Steel brackets and cables cross the gap between a robot's chest and the screen console before it. They must be hidden on all four sides. Distances run forward from the chest's flat, heights from the floor.

- Chest opening: 198 wide, from 885 to 1,041 high.
- The console's back is 115 mm ahead at height 872 and 93 mm at 973, where it kinks, and 45 mm at 1,056.
- Its opening is 198 wide, from 876 to 1,044 high.
- The brackets are two upright plates, 194 mm over their outsides, from 890 to 1,036 high. Each has M4 nuts 24 mm ahead of the chest, at 915 and 1,012.
- It is fitted from the rear of the console before the console meets the chest, with the cables already hanging out.
- Light touch only; painted surroundings; 150 a year.

A duct with flat sides needs no forming tool. I cut one strip of 3 mm ABS, bend it hot at four corners to an inside radius of 5 mm, and paint it. Its ends meet underneath with a 0.4 mm gap, where nobody looks.

Outside it is 200.2 mm wide and 192 mm high. That leaves 0.1 mm on each side of the bracket plates, so the plates locate it, and it covers both openings all round. Four M4 screws go through its sides into the plates' nuts.

The rear edge is straight and stops 0.5 mm short of the chest. The front edge follows the console's kinked back with about the same gap, except round the lower bends: there it runs straight down, and the gap opens to about 2 mm at the underside. So the duct is about 114 mm long below and 44 mm on top. The cut is made in the flat strip before bending.

The model, in build123d:

```python
"""Cowl. The duct between chest and console: one strip, bent hot, with its seam underneath.
Forward is -y, and the chest's flat lies at y = -51; z is the height above the floor."""

import math
from build123d import *

CLEAR = {3: 3.4, 4: 4.5, 5: 5.5, 6: 6.6}  # clearance holes, ISO 273 medium
WALL = 3  # formed ABS shells


def tan(degrees):
    return math.tan(math.radians(degrees))


AXIS_Y = 52
TUBE = 30
SHELL_POST_L = 85
CHEST_Y, BACK_Y = (AXIS_Y + s * (TUBE / 2 + SHELL_POST_L + WALL) for s in (-1, 1))  # flats for the fixings
LEAN_LOW, LEAN_HIGH, CREASE = 12, 30, 693
KINK = LEAN_HIGH - LEAN_LOW
CONSOLE_AT = Pos(0, -328, 310) * Rot(90 - LEAN_LOW, 0, 0)
LOW = Plane.XY
HIGH = Plane(Pos(0, CREASE, 0) * Rot(-KINK, 0, 0))
COVER_DEPTH = 42
COWL_W, COWL_Z, COWL_BEND_R, COWL_SCREWS = 200.2, (864, 1056), 5, [(-75, 915), (-75, 1012)]


def across_y(y):
    """A plane at y with the robot's x and z, facing forward."""
    return Plane.XZ.offset(-y)


def drill(places, d, depth=None, face=Plane.XY):
    """Holes square to the face, through all or `depth` below it."""
    with BuildSketch(face) as holes:
        with Locations(*places):
            Circle(d / 2)
    extrude(holes.sketch, amount=-(depth or 1000), both=depth is None, mode=Mode.SUBTRACT)


def on_console(face, depth, z):
    """How far up that face, at that depth behind it, the height z above the floor lies."""
    plane = Plane(CONSOLE_AT * face.offset(-depth).location)
    return (z - plane.origin.Z) / plane.y_dir.Z


def console_point(face, depth, up):
    """The robot's y and z of a point behind a face of the console."""
    p = (CONSOLE_AT * face.location * Pos(0, up, -depth)).position
    return p.Y, p.Z


COWL_R, COWL_BACK, COWL_SEAM = COWL_BEND_R + WALL, CHEST_Y - 0.5, 0.4


def cowl_side():
    """The flat of the cowl's side, as y and z. Its front edge follows the console's back."""
    depth, low, high = COVER_DEPTH + 0.5, COWL_Z[0] + COWL_R, COWL_Z[1] - COWL_R
    behind = lambda face, z: console_point(face, depth, on_console(face, depth, z))[0]
    return [(behind(LOW, low), low), (COWL_BACK, low), (COWL_BACK, high), (behind(HIGH, COWL_Z[1]), high), console_point(LOW, depth, CREASE - depth * tan(KINK / 2))]


foot, heel, shoulder_point, head, kink = cowl_side()
with BuildPart() as cowl:
    with BuildSketch(across_y(COWL_BACK)):
        with Locations((0, sum(COWL_Z) / 2)):
            RectangleRounded(COWL_W, COWL_Z[1] - COWL_Z[0], COWL_R)
            RectangleRounded(COWL_W - 2 * WALL, COWL_Z[1] - COWL_Z[0] - 2 * WALL, COWL_BEND_R, mode=Mode.SUBTRACT)
            Rectangle(COWL_SEAM, COWL_W, align=(Align.CENTER, Align.MAX), mode=Mode.SUBTRACT)
    extrude(amount=COWL_BACK - foot[0])
    with BuildSketch(Plane.YZ):
        Polygon(foot, kink, head, (head[0], COWL_Z[1] + 1), (foot[0], COWL_Z[1] + 1), align=None)
    extrude(amount=COWL_W, both=True, mode=Mode.SUBTRACT)
    drill(COWL_SCREWS, CLEAR[4], face=Plane.YZ)

result = cowl.part
```
